- Job: connect the supply and motor earth wires of a motor drive to its aluminium heat sink, metal to metal.
- Datum: an M4 thread in the sink's face; x right, y up, z forward from the face.
- A plastic partition, 2.5 thick, covers the sink. Its window is open from x = −14.8 to 8.2 and y = −12 to 6.5.
- Power board: underside at z = 12, lower edge at y = −28. An M4 screw through its 4.3 hole at x = −3.3, y = −21 earths it to the part.
- Two M4 ring lugs come in from below, through an opening 21 wide centred on x = −3.3, from z = 10 to 19. The bottom wall's inner face is at y = −43.5.
- The lug screws are driven from the front to 1.2 N m.
- It carries fault current until 16 A fuses open.
- Dusty air, 40 °C. Make 30,000 a year.

The lugs sit 12 above the sink, so the part is a step: a foot on the sink, a riser, and a shelf level with the board's underside. One strip of DC01, 22 × 2.5, does this with two bends. At 30,000 a year a progressive die pays, and zinc plating follows.

One screw holds the foot. The edges of the partition's window stop it only after a turn of 0.5 / 14.3 = 0.035 rad, or 2°. That moves the board's thread 21 × 0.035 = 0.7 sideways, and the board's 4.3 hole gives an M4 screw only 0.15. So a fixture must hold that thread in place while the foot screw is tightened. At that screw (22 − 4.5) × 2.5 = 44 mm² of steel remains, which conducts about as well as 6 mm² of copper.

The shelf runs 12 past the board, so the lugs lie on bare metal. A nut behind it could not be reached, so the three M4 threads are cut in the bracket. Drawn collars, 0.6 long, bring them to 3.1. The steel at hand allows little more: a collar 6.5 across and 1.8 long would take π / 4 × (6.5² − 3.3²) × 1.8 = 44 mm³ of steel, and the 3.3 tapping hole gives up at most π / 4 × 3.3² × 2.5 = 21 mm³. A collar of 0.6 takes 15 mm³ and leaves enough for a 1.8 pilot hole. A torque of 1.2 N m pulls with 1.2 / (0.2 × 0.004) = 1,500 N, and the thread sees about 1,500 / (π × 4 × 3.1 / 2) = 77 MPa in shear, which mild steel bears. Holes and collars stay 4.5 clear of the bends.

The part in build123d (millimetres):

```python
"""Earth bracket. Joins the M4 earth terminals of supply and motor to the sink, metal on metal. The board's land only earths the filter.

Here x = 0 is the middle of the strip and z = 0 the sink's face. The sink's M4 thread, the brief's datum, is at x = 3.3, y = -46.
"""

from build123d import *

DRAFT = 0.5
MODULE_H = 12
MODULE_AT = (19, -6)
MODULE_PITCH = 53
FIN_PITCH = MODULE_PITCH / 8  # of the heat sink, whose tapped holes each come out between two fins
EARTH_X, EARTH_W, EARTH_T, EARTH_BEND, EARTH_COLLAR = MODULE_AT[0] + 2.5 * FIN_PITCH, 22, 2.5, 2, 0.6  # the collars take their steel from the tapping holes
EARTH_START, EARTH_RISER, EARTH_END = -40, -56, -86
EARTH_FOOT, EARTH_BOND, EARTH_LUGS = (EARTH_X + FIN_PITCH / 2, -46), (EARTH_X, -67), [(EARTH_X + x, -80) for x in (-5.25, 5.25)]


def pad(sketch, z0, z1, mode=Mode.ADD, draft=DRAFT, plane=Plane.XY):
    """Extrudes a sketch from z0 to z1 over a plane, narrowing by the draft."""
    start = Plane(plane.offset(z0).origin, z_dir=plane.z_dir * (z1 - z0))
    prisms = extrude(plane.offset(z0) * sketch, abs(z1 - z0), dir=start.z_dir, mode=Mode.PRIVATE).solids()
    add([p.draft(p.faces() - p.faces().filter_by(plane), start, draft) if draft else p for p in prisms], mode=mode)


def pocket(sketch, z0, z1, draft=DRAFT, plane=Plane.XY):
    return pad(sketch, z0, z1, Mode.SUBTRACT, draft, plane)


def discs(d, *places):
    """Sketch of like circles."""
    with BuildSketch() as sketch, Locations(*places or [(0, 0)]):
        Circle(d / 2)
    return sketch.sketch


with BuildPart() as part:
    with BuildSketch(Plane.YZ) as side:
        inner, outer = EARTH_RISER + EARTH_T / 2, EARTH_RISER - EARTH_T / 2
        Polygon((EARTH_START, 0), (EARTH_START, EARTH_T), (inner, EARTH_T), (inner, MODULE_H), (EARTH_END, MODULE_H),
                (EARTH_END, MODULE_H - EARTH_T), (outer, MODULE_H - EARTH_T), (outer, 0), align=None)
        for corner, r in {(inner, EARTH_T): 0, (outer, MODULE_H - EARTH_T): 0, (inner, MODULE_H): EARTH_T, (outer, 0): EARTH_T}.items():
            fillet(side.vertices().sort_by_distance(corner)[0], EARTH_BEND + r)
    extrude(amount=EARTH_W / 2, both=True)
    own = Pos(-EARTH_X, 0)
    pad(own * discs(4 + EARTH_T, EARTH_BOND, *EARTH_LUGS), MODULE_H, MODULE_H - EARTH_T - EARTH_COLLAR, draft=0)
    pocket(own * (discs(4.5, EARTH_FOOT) + discs(4, EARTH_BOND, *EARTH_LUGS)), 0, MODULE_H, 0)

result = part.part
```
